The upper body of a delivery robot stands clear of its base, so that a laser scanner can look out between them. Two supports, one at each side, carry it over the gap. Each joins the base's deck to the body's floor plate, 56 mm above it, with three M5 screws at each level, 27 mm apart on a line along the robot.

Measured from that line, a cover slides past 25 mm outboard, and a cable grommet 29 mm across is centred 28 mm inboard and 14 mm ahead of the middle screw. A support takes 210 N down, centred 82 mm ahead of the middle screw, plus 20 N m fore and aft when someone pushes the robot's head. Screws go in from below the deck and from above the floor plate, with no access for nuts. We need 4,000 a year.

With screws from both outer sides and no room for nuts, I want two threaded flanges with a web between them. One strip of 5 mm mild steel bent to a channel gives that, and 5 mm is enough for an M5 thread. The holes are tapped after bending.

The channel is 76 mm long and 56 mm high. Its web stands outboard, with its outer face 24 mm from the screw line, just inside the sliding cover. The flanges end 9 mm inboard of that line, short of the grommet.

The load bends the flanges over the 21.5 mm from screws to web. The weight gives 210 × 21.5 / 317 = 14 MPa. Its 82 mm of overhang adds 17 N m to the push's 20, which puts 37,000 / 54 = 685 N on the end screws, and on half the length that adds 93 MPa. Together that is nearly half the yield stress. The bends have a 6 mm inner radius, and zinc plating protects the steel.

CAD program (CadQuery, mm):

```python
"""Bridge."""

import cadquery as cq

DECK_Z, DECK_T = 200, 5
DECK_TOP = DECK_Z + DECK_T
BRIDGE_Y = 150
BRIDGE_L = 76
BRIDGE_T = 5
BRIDGE_WEB = 174
BRIDGE_PITCH = 27
HEAVY_BEND_R = 6
FLOOR_Z = 261


def block(y, z, depth, height, radius):
    """A block along X with its two far edges rounded."""
    return (
        cq.Workplane("XY", origin=(0, y, z))
        .box(BRIDGE_L, depth, height, centered=(True, False, False))
        .edges("|X and >Y")
        .fillet(radius)
    )


height = FLOOR_Z - DECK_TOP
web = BRIDGE_WEB - BRIDGE_Y

outside = block(-9, 0, web + 9, height, HEAVY_BEND_R + BRIDGE_T)
inside = block(-9, BRIDGE_T, web + 9 - BRIDGE_T, height - 2 * BRIDGE_T, HEAVY_BEND_R)
holes = (
    cq.Workplane("XY")
    .pushPoints([(k * BRIDGE_PITCH, 0) for k in (-1, 0, 1)])
    .circle(5 / 2)
    .extrude(height)
)

result = outside.cut(inside).cut(holes)
```
